Design the shaft on which the mast of our wall robot tilts. One a year.

Measured from the middle of the machine, two fixed steel lugs stand at 112 to 127 on each side, reamed to 25 H8. The mast's two ears lie between them, at 90 to 110, with flanged composite bushes for a 25 shaft. The mast swings through 30° at 2° a second.

If the tilt actuators stall, the ears load the shaft with 14 kN in total, shared equally. The shaft must go in from one side after the mast is in place, and come out again the same way. At the far side a washer, 32 across, with an M8 countersunk screw is available to keep it in.

The shaft is turned from C45 bar, which is strong enough without heat treatment.

It has one diameter, 24.96, over its whole working length. That is an f7 fit, so it slides through both lugs and both bushes from one side. A 32 head, 6 thick, stops it at the first lug. The other end has a 1 mm lead chamfer and an M8 thread 24 deep for the screw and washer. It finishes 0.5 inside the lug's face, so the washer bears on the lug.

Each ear pushes with 7 kN, 19.5 from the middle of its lug. The bending moment is 137 Nm. On 1,534 mm³ this gives 89 MPa, less than a third of what C45 stands before it yields. Shear is highest at the screw's end, where the M8 hole leaves 441 mm² between ear and lug: only 7,000 / 441 = 16 MPa.

The part in build123d (millimetres):

```python
"""Pivot shaft."""

from build123d import *

Z = Vector(0, 0, 1)
LOW = (Align.CENTER, Align.CENTER, Align.MIN)
PIVOT_D = 25
LUG_Y = 112
LUG_T = 15


def at(origin, z=Z, x=None):
    return Plane(origin, x_dir=x, z_dir=z).location


def rods(d, starts, way, length, mode=Mode.ADD):
    with Locations(*[at(p, way) for p in starts]):
        Cylinder(d / 2, length, align=LOW, mode=mode)


def drill(d, starts, way, depth):
    rods(d, starts, way, depth, Mode.SUBTRACT)


def outline(corners, r=0, mode=Mode.ADD):
    """A polygon with rounded corners, in the sketch that is open."""
    face = Face(Wire.make_polygon(corners))
    face = face if face.normal_at().Z > 0 else Face(Wire.make_polygon(corners[::-1]))
    add(face.fillet_2d(r, face.vertices()) if r else face, mode=mode)


def turned(profile):
    """A round piece about z, from its half section (radius, z)."""
    with BuildPart() as p:
        with BuildSketch(Plane.XZ):
            outline(profile)
        revolve(axis=Axis.Z)
    return p.part


half, r = LUG_Y + LUG_T, PIVOT_D / 2 - 0.02  # f7
with BuildPart() as p:
    add(turned([(0, 0.5 - half), (r - 1, 0.5 - half), (r, 1.5 - half), (r, half), (16, half), (16, half + 5), (15, half + 6), (0, half + 6)]))
    drill(8, [(0, 0, 0.5 - half)], Z, 24)

result = p.part
```
